- Gives the screws of a flush service hatch something to hold on to, behind one upright edge of its opening.
- Datum: that edge of the opening, measured inward, and the opening's mid-height, mm.
- The opening is 118 high in a painted steel cover 1.52 thick. The hatch has the same thickness and a 1 mm gap all round.
- Two M4 screws, 6 long, go through the hatch 8.5 inward from the edge, at ±45 in height.
- A battery slides out through the opening; its ears pass 20 inward from the edge.
- The hatch comes off at each battery change, so the threads are used often.
- 800 a year.

The 1.52 mm cover is too thin to hold a thread that is used at every battery change. A strip of 3.42 mm DC01 gives M4 nearly five turns, and the 6 mm screw reaches right through it.

The strip is 26 wide. Of that, 10 lies behind the cover, where it is welded, and 16 stands into the opening as a ledge for the hatch. The battery's ears still pass with 4 to spare. Since the ledge lies directly behind the skin, the hatch comes flush without any bend.

It is 118 high, the full height of the opening, so it backs the whole edge of the hatch. The two holes lie 7.5 from the free edge.

Cutting is by laser, with 2 mm corners. The threads are tapped after welding, so heat can't spoil them, and the strip is painted with its cover.

The model, in CadQuery:

```python
"""Hatch strip. Its origin is the middle of its back face: the opening's edge lies at x = 3, inward is -x, and the cover lies on the face at z = 3.42."""

import cadquery as cq

T_CARRIER = 3.42
BOTH = (-1, 1)
HATCH_H = 118
HATCH_GAP = 1
HATCH_PITCH = 90
STRIP_W = 26
STRIP_LAP = 16

STRIP_HOLES = [((STRIP_LAP - STRIP_W - HATCH_GAP) / 2, s * HATCH_PITCH / 2) for s in BOTH]

strip = (
    cq.Workplane("XY")
    .rect(STRIP_W, HATCH_H)
    .extrude(T_CARRIER)
    .edges("|Z")
    .fillet(2)
    .cut(cq.Workplane("XY").pushPoints(STRIP_HOLES).circle(4 / 2).extrude(T_CARRIER))
)

result = strip
```
